Two of these parts carry each motor of a drone on a round arm. Each is the half of a clamp between the tube and the motor's plate.

Interfaces, from the tube's axis:
- Tube 25 mm across with a 1 mm wall, which must not be dented.
- The clamp's other half starts 0.5 mm beyond the axis. Its two M3 screws, 15.5 mm to each side, reach 5.5 mm past the axis into this part.
- The motor plate lies flat on this part. Its M3 screws, also 15.5 mm to each side, reach 6 mm in.
- Keep at least 4 mm free between tube and plate, for the motor's screw heads.
- The plate is 40 mm wide; stay within it.

Load: half of 35 N of lift and of 0.68 N m of torque, with vibration. Outdoors, wet. Make 1,920 a year.

At 1,920 a year a simple prism is worth having: the profile is milled from 6061-T6 bar, 8 mm thick, and the holes are made in a jig.

The two pairs of screws share the same lines, so each side needs one hole, drilled right through and tapped M3 for 7 mm from both ends. The screws use 5 and 6 mm of thread and never meet.

The saddle stands 18 mm above the axis. That leaves 5.5 mm between tube and plate, enough for the screw heads. It is 38 mm wide, which keeps 2 mm of metal outside each thread and 1.5 mm between thread and tube.

The lower face stops 0.5 mm short of the axis. With the other half doing the same, a 1 mm gap lets the screws grip the tube before the halves touch. The half-round seat spreads that grip over the thin wall.

The part in CadQuery (millimetres):

```python
"""Clamp saddle."""

import cadquery as cq

SIDES = (1, -1)
G18 = 9.73  # pipe thread G1/8, ISO 228
TAP_DRILL = {3: 2.5, 4: 3.3, 5: 4.2, 6: 5, 10: 9, G18: 8.8}
TAP_DEPTH = 7
ARM_D = 25
CLAMP_T = 8
CLAMP_WIDTH = 38
CLAMP_SCREW_Y = 15.5
CLAMP_SPLIT = 0.5
SADDLE_H = 18

screws = [(side * CLAMP_SCREW_Y, 0) for side in SIDES]

saddle = (
    cq.Workplane("XY")
    .box(CLAMP_WIDTH, SADDLE_H - CLAMP_SPLIT, CLAMP_T, centered=(True, False, True))
    .translate((0, CLAMP_SPLIT, 0))
    .cut(cq.Workplane("XY").circle(ARM_D / 2).extrude(CLAMP_T, both=True))
)

drills = (
    cq.Workplane("XZ", origin=(0, SADDLE_H, 0))
    .pushPoints(screws)
    .circle(TAP_DRILL[3] / 2)
    .extrude(SADDLE_H - CLAMP_SPLIT)
)
saddle = saddle.cut(drills)

# the XZ plane faces -y, so a positive depth runs down from the top
for y, depth in ((CLAMP_SPLIT, -TAP_DEPTH), (SADDLE_H, TAP_DEPTH)):
    threads = cq.Workplane("XZ", origin=(0, y, 0)).pushPoints(screws).circle(3 / 2).extrude(depth)
    saddle = saddle.cut(threads)

result = saddle
```
